Pressing this part 3 mm turns a ten-tooth star by one step and so raises one digit of a time relay; a spring returns it while a detent, which also completes the step, holds the star. From the star's axle and the wheel's mid-plane, the teeth reach 4.3 mm radius; the part runs below the axle, between guides 7.2 and 9.9 mm down, and passes an 18 mm drum in a layer 1.5 to 3.05 mm to the left; its opening, 2.64 mm high and 3.64 mm wide, is 8 mm down in a 1.5 mm front wall whose inner face is 11.5 mm ahead; a 0.8 mm board, 3.2 mm to the right, ends the stroke with its edge 6.5 mm ahead; the spring, 1.8 mm inside and 9 mm long at rest, bears 19.8 mm behind. It must stand 30 N and 50,000 steps; 150,000 a year.

The pawl must push the star on the way in and bend over the next tooth on the way out, 50,000 times. Acetal springs and slides well enough to mould button and pawl as one piece.

- **Pawl:** it is 7.4 mm long and 0.8 mm thick, and lifts about 0.55 mm: 1.5 × 0.8 × 0.55 / 7.4² = 1.2% strain. A web backs its root, so the bending stays in the pawl.
- **Stem, 1.1 mm thick:** it fits the layer beside the drum.
- **Shoulder, 2 mm thick:** it rests on the front wall and, after 3 mm, meets the board's edge over 2.4 x 0.7 mm. At 30 N that is 18 MPa, and the pawl is spared.
- **Head:** it stands 3.2 mm out, so 0.2 mm still shows when pressed.
- **Spring peg, 3 mm long:** it guides half of the 6 mm pressed spring, which then can't buckle.

The mould parts along the stem, and a slide forms the head and its sunken plus sign.

The model, in build123d:

```python
"""Plus button."""

from math import radians, tan
from build123d import *

DRAFT = 0.5
SUB = Mode.SUBTRACT
PITCH = 8
FLANGE_T = 1.5
BUTTON_W = 3.4
BUTTON_H = 2.4
BUTTON_UP = 8
BUTTON_OUT = 3.2
MARK_L, MARK_W, MARK_DEPTH = 2, 0.45, 0.35
INSIDE = -11.5
FRONT = INSIDE - FLANGE_T
CODE_T = 0.8
LID = PITCH / 2 - CODE_T
BLADE_LOW, BLADE_TOP = -2.95, -1.85  # the layer in which star, pawls and detent work
PEG_LEAD = 0.25
SHOULDER_T = 2
NECK_T = 1
STEM_LOW = 7.3
STEM_TOP = 9.8
PAWL_X = -3.6
PAWL_Y = 3
PAWL_T = 0.86
PAWL_SLOPE = 21
PAWL_NOSE = 0.25
PAWL_ROOT = (INSIDE + NECK_T, PAWL_Y + (PAWL_X - INSIDE - NECK_T) * tan(radians(PAWL_SLOPE)))
SEAT = 10.8
SEAT_T = 1.2
BUTTON_PEG = 3
SPRING_D = 2.3
DETENT_WIRE = 0.3


def at(z):
    return Plane.XY.offset(z)


def box(x0, x1, y0, y1):
    """A rectangle between limits."""
    return Rectangle(abs(x1 - x0), abs(y1 - y0), mode=Mode.PRIVATE).moved(Pos((x0 + x1) / 2, (y0 + y1) / 2))


def walls(part, axis=Axis.Z):
    """The faces that lie along the mould's pull."""
    return part.faces().filter_by(lambda face: abs(face.normal_at().dot(axis.direction)) < 1e-6)


def spring_seat(low, high, peg):
    """The plate that a spring pushes on and the code board guides, with the spring's peg."""
    with BuildPart() as seat:
        with BuildSketch(at(BLADE_TOP)):
            add(box(SEAT - SEAT_T, SEAT, low, high))
        extrude(amount=LID - 0.1 - BLADE_TOP, taper=DRAFT)
        with BuildSketch(Plane.YZ.offset(SEAT - 0.5)), Locations(((low + high) / 2, BLADE_TOP)):
            Circle(SPRING_D / 2 - DETENT_WIRE - 0.1)
        extrude(amount=peg + 0.5)
    return seat.part


plus = True

root_x, root_y = PAWL_ROOT
nose = (PAWL_X + PAWL_NOSE, PAWL_Y + PAWL_T - PAWL_NOSE * tan(radians(PAWL_SLOPE)))  # leans forward, so the push runs along the pawl
with BuildPart() as shoulder:  # meets the front wall at rest and the code board at the stroke's end
    with BuildSketch(at(BLADE_TOP)):
        add(box(INSIDE, INSIDE + SHOULDER_T, STEM_LOW, STEM_TOP))
    extrude(amount=PITCH / 2 - 0.1 - BLADE_TOP)
    with BuildSketch(at(BLADE_TOP)):  # a web backs the pawl's root
        add(box(INSIDE, root_x, root_y, STEM_LOW))
    extrude(amount=BUTTON_W / 2 - BLADE_TOP)
    draft(walls(shoulder).sort_by(Axis.X)[1:], at(BLADE_TOP), DRAFT)
with BuildPart() as button:
    with BuildSketch(Plane.YZ.offset(INSIDE)), Locations((BUTTON_UP, 0)):
        Rectangle(BUTTON_H, BUTTON_W)
    extrude(amount=-FLANGE_T - BUTTON_OUT, taper=DRAFT)
    chamfer(button.edges().group_by(Axis.X)[0], 0.2)
    with BuildSketch(Plane.YZ.offset(FRONT - BUTTON_OUT)), Locations((BUTTON_UP, 0)):
        SlotOverall(MARK_L, MARK_W, rotation=90)
        if plus:
            SlotOverall(MARK_L - 0.2, MARK_W)
    extrude(amount=MARK_DEPTH, mode=SUB)
    with BuildSketch(at(BLADE_LOW)):  # stem and springy pawl
        Polygon((INSIDE, root_y), PAWL_ROOT, (PAWL_X, PAWL_Y), nose, (root_x, root_y + PAWL_T), (root_x, STEM_LOW + 0.8),
                (PAWL_X, STEM_LOW), (SEAT, STEM_LOW), (SEAT, STEM_TOP), (INSIDE, STEM_TOP), align=None)
    extrude(amount=BLADE_TOP - BLADE_LOW)
    add(shoulder.part)
    add(spring_seat(STEM_LOW, STEM_TOP, BUTTON_PEG))
    chamfer(button.edges().group_by(Axis.X)[-1], PEG_LEAD)
    if plus:
        mirror(about=Plane.XZ, mode=Mode.REPLACE)

result = button.part
```
